- Holds an emergency stop button sunk into the corner of a robot's plastic shell, and comes off with the shell. One per robot, 600 a year.
- Datum: the button's seat; plus is outward.
- Button: 22 mm barrel for a 22.3 mm panel hole, panel up to 5 mm. Collar 29.5 mm across and 11 high. Head 30 mm across, from +20 to +39; it travels 5 mm inward. A 29 mm ring nut tightens from behind.
- Shell: 3.5 mm thick, with a 40 mm hole that opens outward at 45° to 46 mm, its wide edge at +15.
- The head's top may stand at most 26 mm outside that edge.
- Load: a blow of the palm, taken as 500 N inward.
- Indoors; wiped with cleaners.

The blow pushes the cup into the shell, so the joint should wedge and not hang on glue. The rim is a 45° cone from 39.9 to 46 mm that sits in the shell's own cone. Over its 411 mm² of projected area, 500 N make 1.2 MPa. Glue then only keeps the cup from turning or falling out.

The cup is round about one axis, so it is turned from 6061-T6 bar in two chuckings, and anodised in its natural colour, unsealed so that paint and glue hold. Black would be wrong here: the cup is the background of an emergency stop, which ISO 13850 wants yellow behind the red head. So the bore, the floor's outer face and the lip get a yellow two-part paint over the anodising. The body and the cone are masked, as the body has only 0.05 mm of room all round in the shell's hole.

The floor is 2 mm thick with the 22.3 mm hole, and lies 15 mm below the shell's edge. The head's top then stands 24 mm outside it, within the limit.

The bore is 36 mm. When pressed, the head's lower edge comes down to +15, just inside the cup's lip at +15.5, and still has 3 mm all round. The body is 0.1 mm smaller than the shell's hole, with a chamfered foot to lead it in.

CAD program (FreeCAD, mm):

```python
"""Stop cup. Sinks the stop button in the front shell, with which it comes off; its conical rim bears a blow of the palm. The button's seat lies on z = 0."""

import FreeCAD as App
import Part
from FreeCAD import Vector

LEAD_IN = 0.5
STOP_IN = 22
STOP_HOLE = 40
STOP_SINK = 46
CUP_BORE, CUP_FLOOR, CUP_RIM_IN = 36, 2, 7  # the cup that holds the stop button


def spun(corners):
    """A solid of revolution about z through corners (radius, z)."""
    points = [Vector(r, 0, z) for r, z in corners]
    face = Part.Face(Part.makePolygon(points + points[:1]))
    return face.revolve(Vector(0, 0, 0), Vector(0, 0, 1), 360)


top, body, rim, bore = STOP_IN - CUP_RIM_IN, (STOP_HOLE - 0.1) / 2, STOP_SINK / 2, CUP_BORE / 2
cup = spun([(22.3 / 2, -CUP_FLOOR), (body - LEAD_IN, -CUP_FLOOR), (body, LEAD_IN - CUP_FLOOR), (body, top - rim + body), (rim, top), (rim, top + 0.5),
            (bore + 1, top + 0.5), (bore, top - 0.5), (bore, 0), (22.3 / 2, 0)])  # IEC 60947-5-1 panel hole

# The bore, the floor's outer face and the lip are painted yellow, as the red head's background; the body and the cone are masked.
result = cup
Part.show(result)
```
